The lower roller of a sealing machine is held on its shaft by one M4 cap screw in the shaft's left end. Please design the piece under that screw's head; we use 300 a year.

It must clamp the inner ring of a ball bearing, and through it roller and sprocket, against a collar at the far end. The ring has a 12 mm bore and is 14.9 mm across its outside. The shaft's end lies 0.5 mm inside the ring's outer face. The outer ring stands still and must not be touched, at speeds up to 122 rpm.

All this sits in a 17 mm hole in the side of the post. From the ring's face to the post's surface there are 6.6 mm, and cloth hangs along that surface, so nothing may stand out. The screw's head is 7 mm across and 4 mm high. It is undone whenever the roller is changed.

A standard M4 washer is 9 mm across and would drop into the bearing's 12 mm bore, so this one is made to size.

The outside diameter is 14.6 mm. That covers the inner ring from 12 mm outwards, but stays within its 14.9 mm, so the washer turns with the shaft and never rubs on the outer ring. In the 17 mm hole it has 1.2 mm of air all round.

The thickness is 2.5 mm. With the 4 mm screw head it makes 6.5 mm, just under the post's surface, so cloth can't catch on it. Since the shaft ends 0.5 mm inside the ring's face, the screw clamps the ring and not the shaft.

The hole is 4.3 mm for the M4 screw. I turn the washer from stainless 304 bar, drill it and tumble it. It needs no coating that would wear off at each change of roller.

The model, in OpenSCAD:

```openscad
// Shaft end washer.

$fn = 96;

KNEE_SHOULDER = 14.6;
END_WASHER_T = 2.5;

eps = 0.01;

module sleeve(outside, bore, low, top) {
    translate([0, 0, low])
        difference() {
            cylinder(d = outside, h = top - low);
            translate([0, 0, -eps])
                cylinder(d = bore, h = top - low + 2 * eps);
        }
}

sleeve(KNEE_SHOULDER, 4.3, 0, END_WASHER_T);  // bears on the inner ring only
```
